We need the floor of a spraying drone's tail, the tray that holds the power electronics. Coordinates start at the middle of the rear frame, x aft and z up.

The frame's underside is at z -29, with M4 threads at (36, ±35) and (36, ±110). It ends at x 45, and cable grommets stand out below it as far aft as x 30. The tail cover's rim is at z -32, with outer corners at (123, ±85), (115, ±180) and (85, ±209) and a 2 mm wall; its bosses for tapping screws are at (88, ±179), z 46. Arm hinges and latches need the corners outboard of y ±171 free, as far aft as x 68. Foam walls 5 mm thick, centred at y ±168.5, stand on the floor and close the boards' room at each side.

On top go a 68 × 170 mm board centred at (82, 0) and a 62 × 74 mm one at (79, -128), both screwed 4.5 mm in from their edges with 8 mm of air below, and a radio with M3 threads at (82, 110) and (82, 146). A radar hangs below on M3 at (84, ±18). Under 1 kg in all; 20,000 a year, outdoors.

Frame and cover rim are nearly level here, so a flat plate does: 2.5 mm of ASA, screwed up against the frame and ending 0.4 mm inside the cover's wall. Both front corners are cut away for the hinges and latches.

A flat plate this wide would drum and sag under the large board, so four ribs, 1.8 mm thick and 4 mm high, run fore and aft beneath it. They stay well under the 8 mm board bosses, clear of the solder side.

The cover's bosses are 75 mm above the floor. Two hollow towers reach up to them, and the screws go in from below through 3.2 mm holes in the towers' roofs. Hollow, they cool evenly and leave no sink marks.

Radio and radar are screwed through plain 3.4 mm holes, one from below and one from above. The roots of ribs, bosses and towers are blended 1.2 mm.

The part in CadQuery (millimetres):

```python
"""Tail floor."""

from math import hypot, radians, tan
import cadquery as cq

BOTH = (-1, 1)
FRAME_H = 58
BEAD_Y = (35, 110)  # the frame's M4 threads, to both sides of the middle
FLOOR_SCREWS = [(36, s * y) for y in BEAD_Y for s in BOTH]
PARTITION_Y, PARTITION_T = 168.5, 5  # foam walls close each side of the boards' rooms
COVER_WALL = 2
WALL_BLEND = 1.2
TAIL_RIM = -32
FLOOR_T = 2.5
FLOOR_LIP = 30
TAIL_FACETS = [((123, 0, TAIL_RIM), (1, 0, 0.03)), ((123, 85, TAIL_RIM), (1, 0.08, 0.03)),
               ((115, 180, TAIL_RIM), (0.7, 0.72, 0.03)), ((0, 209, TAIL_RIM), (0, 1, 0.04))]  # a point and the outward normal
TOWERS = [(88, s * 179) for s in BOTH]
TOWER_TOP = 46
BOARD_EDGE = 4.5
BOARD_LIFT = 8
BOARDS = {"Power": ((82, 0), (68, 170)), "Spray": ((79, -128), (62, 74))}
RADIO_AT = (82, 128)
UNIT_PITCH = 36
REAR_RADAR_X = 84


def corner_screws(size, at=(0, 0)):
    return [(at[0] + a * (size[0] / 2 - BOARD_EDGE), at[1] + b * (size[1] / 2 - BOARD_EDGE)) for a in BOTH for b in BOTH]


def side(point, normal):
    """The line a*x + b*y = c in which the floor meets a facet of its cover, with the wall and a gap taken off."""
    a, b, n = normal
    c = a * point[0] + b * point[1] + n * (point[2] - TAIL_RIM - FLOOR_T)
    return a, b, c - (COVER_WALL + 0.4) * hypot(a, b, n)


def crossing(p, q):
    det = p[0] * q[1] - q[0] * p[1]
    return (p[2] * q[1] - q[2] * p[1]) / det, (p[0] * q[2] - q[0] * p[2]) / det


def floor_plan():
    """A floor's outline: inside its cover's rim, from x = FLOOR_LIP on."""
    sides = [side(*facet) for facet in TAIL_FACETS] + [(1, 0, FLOOR_LIP)]
    half = [crossing(p, q) for p, q in zip(sides, sides[1:])]
    corners = half + [(x, -y) for x, y in reversed(half)]
    return cq.Sketch().polygon(corners + corners[:1]).vertices().fillet(4)


def level(height):
    return cq.Workplane("XY", origin=(0, 0, height))


z = -FRAME_H / 2
screws = [at for place, size in BOARDS.values() for at in corner_screws(size, place)]

floor = level(z - FLOOR_T).placeSketch(floor_plan()).extrude(FLOOR_T, taper=2)

# room for the partitions
edge_y = PARTITION_Y + PARTITION_T / 2
floor = floor.cut(
    level(z - 5).pushPoints([(44, s * (edge_y + 220) / 2) for s in BOTH]).rect(48, 220 - edge_y).extrude(10)
)

# ribs
floor = floor.union(
    level(z).pushPoints([(82, s * y) for y in (30, 60) for s in BOTH]).rect(66, 1.8).extrude(4, taper=2)
)

# two screw towers and the bosses of the boards
tower_h = TOWER_TOP - z + 1
floor = floor.union(
    level(z - 1).pushPoints(TOWERS).circle(11 / 2 + tower_h * tan(radians(1.5))).extrude(tower_h, taper=1.5)
)
floor = floor.union(level(z).pushPoints(screws).circle(6.3 / 2).extrude(BOARD_LIFT, taper=1))

# blends where ribs, towers and bosses stand on the floor
upper = floor.faces("|Z").filter(lambda f: abs(f.Center().z - z) < 0.01).val()
floor = floor.newObject([e for wire in upper.innerWires() for e in wire.Edges()]).fillet(WALL_BLEND)

# tower wells, open below, and their screw holes
well_h = TOWER_TOP - z
floor = floor.cut(
    level(z - FLOOR_T).pushPoints(TOWERS).circle(7 / 2 + well_h * tan(radians(1.5))).extrude(well_h, taper=1.5)
)
floor = floor.cut(level(TOWER_TOP - FLOOR_T).pushPoints(TOWERS).circle(3.2 / 2).extrude(FLOOR_T))

# board screws
floor = floor.cut(level(z - 1).pushPoints(screws).circle(2.3 / 2).extrude(BOARD_LIFT + 1))

# floor screws, and those of the radio and the rear radar
floor = floor.cut(level(z - FLOOR_T).pushPoints(FLOOR_SCREWS).circle(4.5 / 2).extrude(FLOOR_T))
unit_screws = [(x, y + s * UNIT_PITCH / 2) for x, y in (RADIO_AT, (REAR_RADAR_X, 0)) for s in BOTH]
floor = floor.cut(level(z - FLOOR_T).pushPoints(unit_screws).circle(3.4 / 2).extrude(FLOOR_T))

result = floor
```
